The rod carries a finger's pull from a drive nut to a fork in a prosthetic hand. Datum: the drive's front face on the rod's axis, z forward.

The rod slides in a brass land of 8.5 mm bore, from z −9 to −2. The fork sits on its front end with a 6.46 mm spigot, 4 mm long, and its shoulder must travel from z 2.43 to 17.14. The nut sits on the rear end with a 6.46 mm spigot, 4.5 mm long, and a flange 2.5 mm thick. That flange must stop on the land at one end of the stroke and on a bearing at z −26.4 at the other. A 5 mm screw runs up inside.

The pull is 110 N. At the worst angle 131 N also acts sideways, 14.9 mm ahead of the land's front edge. We need 160 a year, greased, for dry indoor use.

The stroke sets the length. With the fork's shoulder at 17.14 mm, a 26.3 mm rod puts the nut's flange 0.16 mm behind the land. Fully drawn in, the flange stands 0.03 mm off the bearing.

The outside is 8.45 mm, for 0.05 mm play in the land. The 6.5 mm bore takes both spigots with a thin glue line and clears the screw. Over the fork's 4 mm spigot the bond carries 110 N on about 81 mm², or 1.4 MPa.

The side load bends the tube with 131 N × 14.9 mm = 1.95 N m. Its section modulus is 38.5 mm³, so the stress is about 51 MPa, well within 6061-T6. Aluminium keeps the moving part light, and grease keeps it from rubbing dry on the brass.

It is a plain turned tube with 0.2 mm chamfers at its ends, which lead the spigots in.

The model, in CadQuery:

```python
"""Rod. Here z = 0 is its rear end, where the nut sits, and z runs forward."""

import cadquery as cq

LAND_D = 8.5
SLIDE_PLAY = 0.05
ROD_D = LAND_D - SLIDE_PLAY
ROD_BORE = 6.5
ROD_L = 26.3


rod = (
    cq.Workplane("XY")
    .circle(ROD_D / 2)
    .circle(ROD_BORE / 2)
    .extrude(ROD_L)
    .faces("<Z or >Z")
    .edges()
    .chamfer(0.2)
)

result = rod
```
